The operator's side of a robot's control cabinet needs a closed wall that carries the switches, sockets and fans.

It fills an opening 510 × 326 mm between square tubes 45 mm deep, flush with their outside, and is welded in dust-tight. Its centre lies 308 mm above the floor. Positions are from that centre, seen from outside, x to the right:

- Three 22 mm devices: (−3, 122), (72, 122) and (136, 128). The last is the emergency stop, which people strike.
- Isolator at (−196, 122): 12 mm shaft hole, M4 screws 24 mm left and below, and 24 mm right and above.
- Two filter fans that snap into 150 mm square cut-outs: (−121, −8) and (123, −8). Their frames are 176 mm square.
- M20 mains inlet: (160, −126).
- M16 pendant socket: (198, −122).

The cabinet must reach IP54 and is powder coated after welding. 150 a year.

Thin sheet suits devices that are held by ring nuts and snap-in barbs, so the panel is 1.5 mm DC01, which also folds and welds well. Two fan cut-outs take much of its area and leave a flat sheet weak just where the stop button is struck. All four edges are therefore folded in by 22 mm. The folds stiffen the panel and lie along the tubes, which gives the seam something thicker than a bare sheet edge to run along.

The laser cuts the outline and every opening in one go, so a changed device needs no new tool. Holes have a little play: 22.5 mm for the 22 mm devices, 20.5 for the inlet, 16.2 for the pendant socket. The fans' cut-outs have 2 mm corner radii. The inside bend radius is 1.5 mm. The open corners between the folds are welded shut and ground before coating.

The panel measures 509 × 325 mm, 1 mm less each way than its opening. At the opening's full size it would have no play for the errors of folding and of the welded frame. The seam bridges the 0.5 mm that this leaves on each side.

The controls sit too low: the isolator is 308 + 122 = 430 mm above the floor and the emergency stop 436 mm, where EN 60204-1 asks for at least 600 mm. The opening ends at 471 mm, so no place on this panel will do, and the brief sets the panel's height. No cure lies within the brief, so the lead engineer must choose between two:

- The cabinet is raised by at least 170 mm, on a plinth under its feet. This is the simpler cure, and leaves this panel as it is: the isolator comes to 600 mm and the emergency stop to 606 mm. The robot's arm stands on this cabinet, so the plinth must be of welded steel, anchored to the floor and bolted to the feet. The arm rises by as much, and its reach to each place in the cell must be checked again.
- If the arm can't rise, the isolator and the three 22 mm devices move to a control box on its own stand, at least 600 mm above the floor, and this panel loses their holes.

Until one of them is built, the controls miss the standard and the cabinet mustn't go into service.

The part in CadQuery (millimetres):

```python
"""Switch panel."""

import math
import cadquery as cq

FRAME = 600
TUBE = 45
LEG = 100
DECK = 530
DECK_T = 14
SPAN = FRAME - 2 * TUBE
OPENING = DECK - DECK_T - LEG - 2 * TUBE
OPENING_Z = LEG + TUBE + OPENING / 2
SHEET, FOLD_R, FOLD = 1.5, 1.5, 22
PANEL_GAP = 0.5  # on each side, for the errors of folding and of the welded frame; the seam bridges it
ISOLATOR_AT, ISOLATOR_SCREWS = (-196, 430), [(-24, -24), (24, 24)]
BUTTONS_AT = [(-3, 430), (72, 430), (136, 436)]
VENTS_AT = [(-121, 300), (123, 300)]
VENT_CUT = 150
INLET_AT = (160, 182)
PENDANT_AT = (198, 186)
CLEAR = {3: 3.4, 4: 4.5, 5: 5.5, 6: 6.6, 8: 9, 10: 11, 12: 13.5}


def flange(plane, edge, length):
    """The bend and leg folded up from the edge of the sheet, centred along that edge."""
    bend = FOLD_R + SHEET
    c = math.sqrt(0.5)
    return (
        cq.Workplane(plane)
        .moveTo(edge, 0)
        .threePointArc((edge + bend * c, bend - bend * c), (edge + bend, bend))
        .lineTo(edge + bend, FOLD)
        .lineTo(edge + FOLD_R, FOLD)
        .lineTo(edge + FOLD_R, bend)
        .threePointArc((edge + FOLD_R * c, bend - FOLD_R * c), (edge, SHEET))
        .close()
        .extrude(length / 2, both=True)
    )


def pan(wide, high, holes, vents):
    """A panel with four edges folded in; its outside is z = 0, so u runs to the left as seen from outside."""
    # The corners are welded shut and ground before coating, and are drawn open
    bend = FOLD_R + SHEET
    u, v = wide / 2 - bend, high / 2 - bend
    panel = cq.Workplane("XY").rect(2 * u, 2 * v).extrude(SHEET)
    for d, places in holes:
        panel = panel.cut(cq.Workplane("XY").pushPoints(places).circle(d / 2).extrude(SHEET))
    panel = panel.cut(
        cq.Workplane("XY").pushPoints(vents).rect(VENT_CUT, VENT_CUT).extrude(SHEET).edges("|Z").fillet(2)
    )
    side = flange("XZ", u, 2 * (v - 0.5))
    top = flange("YZ", v, 2 * (u - 0.5))
    return panel.union(side).union(side.mirror("YZ")).union(top).union(top.mirror("XZ"))


def on_panel(at):
    return (-at[0], at[1] - OPENING_Z)


PANEL = (SPAN - 2 * PANEL_GAP, OPENING - 2 * PANEL_GAP)
HOLES = [
    (22.5, [on_panel(at) for at in BUTTONS_AT]),
    (20.5, [on_panel(INLET_AT)]),
    (16.2, [on_panel(PENDANT_AT)]),
    (12, [on_panel(ISOLATOR_AT)]),
    (CLEAR[4], [on_panel((ISOLATOR_AT[0] + u, ISOLATOR_AT[1] + v)) for u, v in ISOLATOR_SCREWS]),
]

result = pan(*PANEL, HOLES, [on_panel(at) for at in VENTS_AT])
```
